Transistors on a board inside a silent, fanless battery lose 13 W, which has to cross a 22 mm gap from a metal plate 102 wide to the 2 mm steel front panel, with a soft pad 2 mm thick as fitted on the panel's side. Seen from behind, and measured from the panel's centreline and the upper edge of a lower circuit board, the pad that brings the heat from their board to that plate is 80 wide and reaches up to y 81, and two hexagon spacers, 5.5 across flats, cross the gap at x 47, y 84.5 and x -47, y 61. Room ends at that board's edge, at a screen clamp at y 111.5 and at a cable mount at x -67.5; the battery must stand 10 g sideways in a van, and 300 are made a year.

Steel 2 mm thick spreads heat poorly, so the block has to deliver it over a large area. At 130 × 90 it gives the panel 13 / 0.0117 = 1.1 kW/m². Over only the part of the board's pad that it covers, 80 × 78, it would be 2.1.

It is 20 thick, which with the 2 mm pad fills the gap. The drop through the aluminium is about 13 × 0.02 / (167 × 0.0117) = 0.1 K, so a better conductor would gain nothing.

A 90 × 20 flat bar of 6061 already has two of the three sizes, and its drawn faces are flat enough for paste and pad. Each piece is sawn to 130 and drilled twice. It stands 3 mm above the lower board and 2.5 from the cable mount.

The 7 mm holes pass over the spacers, 6.4 across corners. These also hold the block's 0.63 kg in place, against 62 N at 10 g.

The part in build123d (millimetres):

```python
"""Heat block. Leads the transistors' heat from the base plate, on which it lies in paste, into the front panel.
Origin: middle of the face toward the panel, on the panel's centreline and 48 above the lower board's edge; y points up, and z away from the panel.
BMS_Z and BLOCK_Z are heights from the case's floor."""

from build123d import *

BMS_Z, BMS_HOLES, BMS_MIDDLE_DZ = 204.5, (94, 304), (29, 5.5)
BMS_SCREWS = [(sx * BMS_HOLES[0] / 2, BMS_Z + dz) for sx, middle in zip((-1, 1), BMS_MIDDLE_DZ) for dz in (-BMS_HOLES[1] / 2, middle, BMS_HOLES[1] / 2)]
HEAT_BLOCK, BLOCK_Z, BLOCK_HOLE = (130, 90, 20), 197, 7  # between base plate and front panel, on the two middle spacers
BLOCK_HOLES = [(-x, z - BLOCK_Z) for x, z in BMS_SCREWS[1::3]]


def block_outline():
    with BuildSketch() as outline:
        Rectangle(*HEAT_BLOCK[:2])
        with Locations(BLOCK_HOLES):
            Circle(BLOCK_HOLE / 2, mode=Mode.SUBTRACT)
    return outline.sketch


with BuildPart() as part:
    extrude(block_outline(), HEAT_BLOCK[2])

result = part.part
```
